Design the grip of a one-litre coffee pot that is lifted and poured with one hand.

- Two U-shaped brackets on the pot's wall take its ends. Their cheeks stand 16.1 mm apart and are 14.3 mm high, and their backs reach 53.7 mm from the pot's axis.
- Barrels of 5 mm cross the brackets 60.5 mm from the axis, 97.5 mm apart in height. Each may sit up to 0.3 mm off its place.
- The pot's wall has a radius of 52.5 mm.
- Four fingers need an opening 75 mm high against the pot and 35 mm deep at its middle.
- The hand may lift 60 N, which hangs at the pot's axis.
- The pot holds coffee at up to 96 °C; the grip must stay comfortable.
- No part may reach more than 125 mm from the axis.
- Quantity: 50,000 a year.

Phenolic (Bakelite) conducts little heat and cures soundly in thick sections, so the grip can be solid, without a seam or hollow to trap water.

It is a half ellipse with two short straight ends for the brackets. The inner face stands 42.5 mm from the pot at mid-height, and the outer face 109 mm from the axis.

The section is 14 mm thick and 15.8 mm wide, which slips between the cheeks. If one end took the whole 60 N, with a lever of 102 mm from the pot's axis to the grip, the bending stress would be 6,120 N mm/470 mm³ = 13 MPa, low for phenolic.

Holes of 5.6 mm let each barrel sit 0.3 mm off centre. The ends stop 55 mm from the axis, clear of the bracket backs.

The piece is injection moulded and parts in its middle plane, with 1° of draft each way. The cored holes lie in the opening direction. Edges are rounded to 2.5 mm for the hand.

The part in FreeCAD (millimetres):

```python
"""Handle. Half an ellipse with two straight ends; solid, so moulded in phenolic."""

from math import cos, pi, radians, sin, tan
import FreeCAD as App
import Part
from FreeCAD import Vector

SCREW_PITCH = 97.5
SCREW_X = 60.5
BOW_X, BOW_DEPTH, HANDLE_T, HANDLE_EDGE_R = 67.5, 34.5, 14, 2.5
HANDLE_W, HANDLE_END_X, HANDLE_DRAFT, HANDLE_HOLE = 15.8, 55, 1, 5.6  # the holes take up the welded brackets' scatter

z, t, w = SCREW_PITCH / 2, HANDLE_T / 2, HANDLE_W / 2
draft = radians(HANDLE_DRAFT)

ellipse = Part.Ellipse(Vector(BOW_X, 0, -z), Vector(BOW_X + BOW_DEPTH, 0, 0), Vector(BOW_X, 0, 0))
bow = Part.Wire([
    Part.makeLine(Vector(HANDLE_END_X, 0, -z), Vector(BOW_X, 0, -z)),
    ellipse.toShape(0, pi),
    Part.makeLine(Vector(BOW_X, 0, z), Vector(HANDLE_END_X, 0, z)),
])

# centre of the edge rounding, which touches the side and the drafted face
r = HANDLE_EDGE_R
cy = w - r
cz = t - cy * tan(draft) - r / cos(draft)
mid = (pi / 2 - draft) / 2


def point(y, h):
    """Point of the section at the lower end of the bow."""
    return Vector(HANDLE_END_X, y, h - z)


edges = []
for s in (1, -1):
    ridge_1 = point(0, -s * t)
    face_1 = point(s * (cy + r * sin(draft)), -s * (cz + r * cos(draft)))
    mid_1 = point(s * (cy + r * cos(mid)), -s * (cz + r * sin(mid)))
    side_1 = point(s * w, -s * cz)
    side_2 = point(s * w, s * cz)
    mid_2 = point(s * (cy + r * cos(mid)), s * (cz + r * sin(mid)))
    face_2 = point(s * (cy + r * sin(draft)), s * (cz + r * cos(draft)))
    ridge_2 = point(0, s * t)
    edges += [
        Part.makeLine(ridge_1, face_1),
        Part.Arc(face_1, mid_1, side_1).toShape(),
        Part.makeLine(side_1, side_2),
        Part.Arc(side_2, mid_2, face_2).toShape(),
        Part.makeLine(face_2, ridge_2),
    ]
section = Part.Wire(edges)
handle = bow.makePipeShell([section], True, False).removeSplitter()

# screw holes and end faces, drafted both ways from the middle plane
depth = w + 1
flare = depth * tan(draft)
ends = Part.Face(Part.makePolygon([
    Vector(HANDLE_END_X - HANDLE_T, -depth, -SCREW_PITCH),
    Vector(HANDLE_END_X + flare, -depth, -SCREW_PITCH),
    Vector(HANDLE_END_X, 0, -SCREW_PITCH),
    Vector(HANDLE_END_X + flare, depth, -SCREW_PITCH),
    Vector(HANDLE_END_X - HANDLE_T, depth, -SCREW_PITCH),
    Vector(HANDLE_END_X - HANDLE_T, -depth, -SCREW_PITCH),
])).extrude(Vector(0, 0, 2 * SCREW_PITCH))
handle = handle.cut(ends)
for hole_z in (z, -z):
    for s in (-1, 1):
        hole = Part.makeCone(HANDLE_HOLE / 2, HANDLE_HOLE / 2 + flare, depth,
                             Vector(SCREW_X, 0, hole_z), Vector(0, s, 0))
        handle = handle.cut(hole)

result = handle
Part.show(result)
```
